This body holds the mechanism and terminals of a 15 A, 100 V wall switch. Plastic must be V-0; dry rooms; 200,000 a year.

Datum: device centre on the wall face, z outwards, mm.

- Frame: flanges with inner faces at x ±20.2, 1 thick, each with a hole 5.4 wide at y 23.6, z −3 to −5.2. Room: y 11.8 to 35.6, back to z −38.
- Cover: closes it at z 1. Four hooks, 3.5 wide, at x ±16.3; barbs reach y 12.75 and 34.45 and catch at z −5.8.
- Rocker axle: 2 across, 18 long along y, centred at (8, 24.8, −6.3).
- Two brass cages, 10.8 long, 9 wide, 10.8 high: roofs at z −19.4, x −10.8 to 0 and 4.4 to 15.2, centred on y 24.8.
- Wire springs: two in each cage, 4 wide, centred on y 22.1 and 27.5.
- Blade: 9.6 wide, centred on y 24.8; it stands on the right-hand cage's roof at x 8. A spring between it and the rocker presses the axle against the cover.
- Wires: 2.0, insulation 3.6, stripped 12, at x −8.85 and 13.25, y 22 and 27.6.
- Release stems: 3 x 1.2, at x −4.8 and 9.2.

Live brass sits in this part, so it is moulded in PBT-GF30 V0, which is stiff and stands warmth. The tub is 40 x 23.2 mm with 1.2 mm walls. Only the terminals need the full depth, so the tub stops at z −15.7 and a narrower block runs on to z −34.2.

Each cage has its own drafted pocket over a 4 mm floor. A 4 mm mouth, 2 mm deep, takes the insulation and leads the wire into a 2.3 mm hole. A slot beside it guides the release stem.

Two forks, open to the front, take the axle, so the rocker drops straight in. Windows in the upper and lower walls receive the cover's hooks. On each side a 5 mm claw between two slits springs into the frame's hole, and small ribs beside it centre the body between the flanges. Side cores form windows and claws.

The model, in CadQuery:

```python
"""Switch body."""

import cadquery as cq

WALL, PLAY, DRAFT = 1.2, 0.2, 0.6
BARB = 0.65
BARB_H = 1.7
HOOK_W = 3.5
LATCH = 0.15
FRAME_T = 1
MODULE = 23.6
CLAW_Z = -3
CLAW_ROOT = -14
CLAW_W = 5
TUB_W = 40
LID_HOOK_X = 16.3
LID_HOOK_Z = -5.8
SWITCH_Y = MODULE
SWITCH_H = MODULE - 2 * PLAY
STRIP_T = 0.8
CELL_L = 9.2
CELL_W = 9.7
CELL_H = 10
CELL_FLOOR = 4
ROOF_Z = -19.4
WIRE_HOLE, WIRE_PITCH, THROAT, MOUTH_D, MOUTH_H = 2.3, 5.6, 0.9, 4, 2  # the mouth takes insulation of 3.6
RELEASE_T = 1.2
RELEASE_STEM = (3.7, 6.7)
AXIS_X = 8
AXIS_Y = 24.8
WELL_FLOOR = -4.1
AXLE_D = 2
AXLE_L = 18
CRADLE_Y = 8
CRADLE_TOP = -2.5
BLADE_W = 9.6
COMMON_X = 6.4
FIXED_X = -18
ROCKER_Z = WELL_FLOOR - WALL - AXLE_D / 2
FLOOR_Z = ROOF_Z - STRIP_T - CELL_H
SWITCH_CELLS = [(AXIS_X + COMMON_X, 180), (AXIS_X + FIXED_X, 0)]  # x and turn


def span(size, middle=0):
    """From and to: a pair as it is, or a width about its middle."""
    return size if isinstance(size, tuple) else (middle - size / 2, middle + size / 2)


def mirrored(half):
    """A whole profile from its right half."""
    return [*half, *[(-x, z) for x, z in reversed(half)]]


def pad(x, y, z, r=0, draft=DRAFT, blend=0):
    """A rectangle with corners r, sketched at z[0] and extruded to z[1] with draft; blend rounds the far edges."""
    (x0, x1), (y0, y1) = span(x), span(y)
    up = z[1] > z[0]
    outline = cq.Sketch().rect(x1 - x0, y1 - y0)
    if r:
        outline = outline.vertices().fillet(r).reset()
    plane = cq.Plane(((x0 + x1) / 2, (y0 + y1) / 2, z[0]), (1, 0, 0), (0, 0, 1 if up else -1))
    tool = cq.Workplane(plane).placeSketch(outline).extrude(abs(z[1] - z[0]), taper=draft)
    if blend:
        tool = tool.faces(">Z" if up else "<Z").edges().fillet(blend)
    return tool


def tub(y, h, floor):
    """An open box with windows for its lid's hooks, and claws for the frame."""
    box = pad(TUB_W, span(h, y), (FRAME_T, floor - WALL), r=1.8, blend=0.8)
    box = box.cut(pad(TUB_W - 2 * WALL, span(h - 2 * WALL, y), (FRAME_T, floor), r=0.9, blend=0.4))
    window = LID_HOOK_Z + LATCH, LID_HOOK_Z - BARB_H - PLAY
    for x in (-LID_HOOK_X, LID_HOOK_X):
        box = box.cut(pad(span(HOOK_W + 2 * PLAY, x), span(h + 2, y), window, draft=0))

    side = cq.Workplane("XZ", origin=(TUB_W / 2, y, 0))
    tip = CLAW_Z - PLAY
    claw = (
        side.polyline([(-0.4, tip), (BARB, tip), (BARB, tip - 0.4), (-0.1, tip - BARB_H), (-0.4, tip - BARB_H)])
        .close()
        .extrude(CLAW_W / 2, both=True)
    )
    # ribs that centre it between the frame's flanges
    rib = (
        side.polyline([(-0.4, FRAME_T), (PLAY, FRAME_T), (PLAY, CLAW_Z + 1), (-0.2, CLAW_Z - 1), (-0.4, CLAW_Z - 1)])
        .close()
        .extrude(WALL / 2, both=True)
    )
    for tool in (claw, rib.translate((0, CLAW_W + WALL, 0)), rib.translate((0, -CLAW_W - WALL, 0))):
        box = box.union(tool).union(tool.mirror("YZ"))

    # slits that let the claw spring
    slit_y = (CLAW_W + WALL + PLAY) / 2
    slits = (
        cq.Workplane("YZ", origin=(0, y, 0))
        .pushPoints([(-slit_y, FRAME_T), (slit_y, FRAME_T)])
        .slot2D(2 * (FRAME_T - CLAW_ROOT), WALL, 90)
        .extrude(TUB_W / 2 + 1, both=True)
    )
    return box.cut(slits)


def cell():
    """The pocket of a push-in terminal, its two wire funnels, and the screwdriver slot in which its release button is sunk."""
    back, (x0, x1) = -CELL_FLOOR, RELEASE_STEM
    pocket = pad(span(CELL_L + 2 * STRIP_T + 0.3, CELL_L / 2), CELL_W, (CELL_H, 0))
    pocket = pocket.cut(pad((x1 + 2 * PLAY, CELL_L - PLAY), RELEASE_T, (0, CELL_H / 2)))  # parts the springs
    pocket = pocket.union(pad((x0 - PLAY / 2, x1 + PLAY / 2), RELEASE_T + PLAY, (0, back), draft=0))
    funnel = (
        cq.Workplane("XZ")
        .polyline([
            (0, back),
            (MOUTH_D / 2, back),
            (MOUTH_D / 2 - 0.1, back + MOUTH_H),
            (WIRE_HOLE / 2, -THROAT),
            (WIRE_HOLE / 2, 0),
            (0, 0),
        ])
        .close()
        .revolve(360, (0, 0, 0), (0, 1, 0))
    )
    for s in (-1, 1):
        pocket = pocket.union(funnel.translate((WIRE_HOLE / 2, s * WIRE_PITCH / 2, 0)))
        # cored to an even wall
        pocket = pocket.union(pad((x0 + 0.7, CELL_L + 0.5), span(2.8, s * (CELL_W - 2.8) / 2), (back, -WALL), r=0.5))
    return pocket


floor, x0, x1 = CLAW_ROOT - 0.5, AXIS_X + FIXED_X - STRIP_T - 0.3, AXIS_X + COMMON_X + STRIP_T + 0.3
room = BLADE_W + 0.7

body = tub(SWITCH_Y, SWITCH_H, floor)

# braces the lower fork
body = body.union(pad(span(WALL, AXIS_X), (SWITCH_Y - SWITCH_H / 2 + 0.7, AXIS_Y - AXLE_L / 2), (floor, CRADLE_TOP)))

# forks that guide the rocker's axle while its spring is still slack
fork = pad(AXLE_D + 2 * WALL + PLAY, (CRADLE_Y, AXLE_L / 2 + 1), (floor, CRADLE_TOP))
for turn in (0, 180):
    body = body.union(fork.rotate((0, 0, 0), (0, 0, 1), turn).translate((AXIS_X, AXIS_Y, 0)))
half = [(AXLE_D / 2 + 0.05, ROCKER_Z), (AXLE_D / 2 + 0.1, CRADLE_TOP - 0.8), (AXLE_D / 2 + 0.5, CRADLE_TOP)]
axle = cq.Workplane("XZ", origin=(AXIS_X, AXIS_Y, 0))
body = body.cut(axle.polyline(mirrored(half)).close().extrude((AXLE_L + PLAY) / 2, both=True))
body = body.cut(axle.center(0, ROCKER_Z).circle((AXLE_D + 0.1) / 2).extrude((AXLE_L + PLAY) / 2, both=True))

body = body.union(
    pad((x0 - WALL, x1 + WALL), span(room + 2 * WALL, AXIS_Y), (floor, FLOOR_Z - CELL_FLOOR), r=1, blend=0.5)
)
body = body.cut(pad((x0, x1), span(room, AXIS_Y), (floor + 0.5, FLOOR_Z + CELL_H)))
between = AXIS_X + FIXED_X + CELL_L + STRIP_T + WALL, AXIS_X + COMMON_X - CELL_L - STRIP_T - WALL
body = body.cut(pad(between, span(CELL_W, AXIS_Y), (FLOOR_Z - CELL_FLOOR, FLOOR_Z + CELL_H - WALL)))

for x, turn in SWITCH_CELLS:
    body = body.cut(cell().rotate((0, 0, 0), (0, 0, 1), turn).translate((x, AXIS_Y, FLOOR_Z)))

result = body
```
